The battery of a driverless cart stands on a steel floor plate and must not creep sideways as the cart turns. This piece locates it. Datum: centre of the battery's footprint on the plate; x across, y along, z up, in mm.
- Battery 200 (x) x 180 (y) x 140, 9 kg, with square bottom edges; it is lifted in from above.
- A strap 60 wide holds it down and lengthways. Its feet stand on this piece beyond the battery's ends.
- M5 screws through strap and piece at x = ±18, y = ±107.5.
- Frame walls at x = ±115; other equipment beyond y = ±117.
- Motor leads, 6 mm thick, come through the walls with their centres 19 above the plate, about 10 lower when a wheel drops, and turn up at x = ±107 in a bend of 19 mm radius.
- Dry interior, 200 a year.

A shallow channel does the whole job. It is laser-cut from 2 mm DC01 and folded up along both sides, then zinc-plated.

Inside it measures 204 mm, so the battery drops in with 2 mm on either side. The inside bend radius is also 2 mm and ends where the battery's square edge begins, so the pack sits flat. The sides stand 13 mm high overall. That leaves 11 mm to hold the battery. Their outer faces end at x = ±104, in line with the inner edges of the motor leads (107 - 3), so it is height that keeps them apart: the leads reach x = ±107 only at the top of their bend, 38 mm above the plate, or 28 mm with the wheel down.

The ends stay open, because the strap takes the lengthways forces. At 232 mm the floor runs 26 mm past the battery at each end and gives the strap's feet flat metal. Four 5.5 mm holes there share the strap's M5 screws, so the tray needs no fastening of its own.

The model, in build123d:

```python
"""Battery tray. The brief's datum lies at (0, -35, 51) here."""

from build123d import *

BRACKET = 2
FRAME = 3
CLEAR = {2: 2.4, 3: 3.4, 4: 4.5, 5: 5.5, 6: 6.6}
FLOOR_Z = 48
FLOOR_TOP = FLOOR_Z + FRAME
BATTERY = (200, 180, 140)
BATTERY_Y = -35
TRAY_L = 232
BATTERY_Z = FLOOR_TOP + BRACKET
UP = (0, 0, 1)
BOTH = (1, -1)
HANGS = (Align.CENTER, Align.CENTER, Align.MAX)


def across(y):
    """Sketch x and z; extrudes forward."""
    return Plane.XZ.offset(-y)


def seat(at, way=UP):
    """The face that a fastener bears on, with its z pointing out of the work."""
    return Plane(at, x_dir=(0, 1, 0) if way[0] else (1, 0, 0), z_dir=way).location


def grid(place, dx, dy=0):
    """Two or four seats about a place."""
    return [place * Pos(s * dx / 2, t * dy / 2) for t in (BOTH if dy else (0,)) for s in (BOTH if dx else (0,))]


def drill(d, depth, seats):
    with Locations(*seats):
        Cylinder(d / 2, depth, align=HANGS, mode=Mode.SUBTRACT)


def headings(path):
    return [(Vector(b) - Vector(a)).normalized() for a, b in zip(path, path[1:])]


def left_of(path, distance):
    ways = headings(path)
    lefts = [Vector(-w.Y, w.X) for w in (ways[0], *ways, ways[-1])]
    return [Vector(p) + (a + b) * (distance / (1 + a.dot(b))) for p, a, b in zip(path, lefts, lefts[1:])]


def bent(plane, path, thickness, radius=None):
    """The section of a bent sheet whose metal lies to the left of the path. The inside radius is one thickness unless given, for all bends or for each."""
    ways, near, far = headings(path), left_of(path, 0), left_of(path, thickness)
    radii = radius if isinstance(radius, list) else [radius or thickness] * (len(path) - 2)
    with BuildSketch(plane) as section:
        Polygon(*near, *far[::-1], align=None)
        for k, r in enumerate(radii, 1):
            inner, outer = (far[k], near[k]) if ways[k - 1].cross(ways[k]).Z > 0 else (near[k], far[k])
            fillet(section.vertices().sort_by_distance(inner)[0], r)
            fillet(section.vertices().sort_by_distance(outer)[0], r + thickness)
    return section.sketch


def channel(half_width, web, tips):
    """The outside of a U whose web and tips lie at these heights."""
    side = half_width if web > tips else -half_width
    return [(side, tips), (side, web), (-side, web), (-side, tips)]


BATTERY_SCREWS = grid(seat((0, BATTERY_Y, BATTERY_Z + FRAME)), 36, TRAY_L - 17)

with BuildPart() as tray:
    extrude(bent(across(BATTERY_Y), channel(BATTERY[0] / 2 + 2 * BRACKET, FLOOR_TOP, FLOOR_TOP + 13), BRACKET), TRAY_L / 2, both=True)
    drill(CLEAR[5], FRAME + BRACKET, BATTERY_SCREWS)

result = tray.part
```
